Wanted: the driving gear between a small motor and the roller that holds the ball in a soccer robot. Six a year.

- The motor turns at 2,700 rpm. The roller should run at about 3,500 rpm.
- Mating gear: aluminium, 23 teeth, module 0.7, 20° pressure angle, 4 mm wide.
- Shaft centres are 18.65 mm apart.
- The gear sits for good on a knurled metal hub, 10.05 mm across and 4 mm long, with a 13 mm shoulder on one side.
- Peak torque 0.03 N m; 0.012 N m lasting.
- No grease: it would get on the ball and the carpet. The pair runs close to a camera-tracked ball and an open mouth, so dust is normal.

Running dry against aluminium settles the material: acetal slides well on metal and needs no grease. A blank is turned and reamed, then hobbed on its bore, so teeth and bore run true.

A speed-up of 3,500 / 2,700 = 1.3 on 23 teeth gives 30. The pair's nominal centre distance is then 0.7 × 53 / 2 = 18.55 mm, 0.1 mm less than the actual one, and the teeth are also thinned by 0.08 mm. That play keeps swollen or dusty teeth from binding.

At peak the tooth force is 0.03 / 0.0105 = 2.9 N, or about 3 MPa at the root of a 4 mm wide tooth, so the plastic is hardly loaded. The 10 mm bore stretches by 0.5% over the hub and leaves 4.6 mm of rim under the teeth. A small chamfer on the shoulder's side lets it seat flat.

CAD program (build123d, mm):

```python
"""Motor gear."""

from math import acos, cos, degrees, pi, radians, sin, tan
from build123d import *

MODULE = 0.7
MOTOR_TEETH = 30
BACKLASH = 0.08
GEAR_W = 4
GEAR_BORE = 10
SMALL_LEAD_IN = 0.3
DOWN = (0, 0, -1)
ON_BASE = (Align.CENTER, Align.CENTER, Align.MIN)


def polar(r, angle, across=0):
    """The point r along a direction and `across` to its left."""
    a = radians(angle)
    return (r * cos(a) - across * sin(a), r * sin(a) + across * cos(a))


def lead_in(d, size, along, *mouths):
    """Chamfers the mouths of bores."""
    with Locations(*(Plane(at, z_dir=along) for at in mouths)):
        Cone(d / 2 + size, d / 2, size, align=ON_BASE, mode=Mode.SUBTRACT)


def gear_outline(teeth):
    """Involute teeth of 20 degrees, the first on +x."""
    pitch, angle = MODULE * teeth / 2, radians(20)
    base, root, tip = pitch * cos(angle), pitch - 1.25 * MODULE, pitch + MODULE

    def half(r):
        at = acos(min(base / r, 1))
        return degrees((pi * MODULE - 2 * BACKLASH) / 4 / pitch + tan(angle) - angle - tan(at) + at)

    with BuildSketch() as face:
        with BuildLine():
            for k in range(teeth):
                a, b = 360 * k / teeth, 360 * (k + 1) / teeth
                for side in (-1, 1):
                    Line(polar(root, a + side * half(base)), polar(base, a + side * half(base)))
                    ThreePointArc(*(polar(r, a + side * half(r)) for r in (base, pitch, tip)))
                ThreePointArc(polar(tip, a - half(tip)), polar(tip, a), polar(tip, a + half(tip)))
                ThreePointArc(polar(root, a + half(base)), polar(root, (a + b) / 2), polar(root, b - half(base)))
        make_face()
    return face.sketch


with BuildPart() as part:
    extrude(gear_outline(MOTOR_TEETH), GEAR_W)
    Hole(GEAR_BORE / 2)
    lead_in(GEAR_BORE, SMALL_LEAD_IN, DOWN, (0, 0, GEAR_W))

result = part.part
```
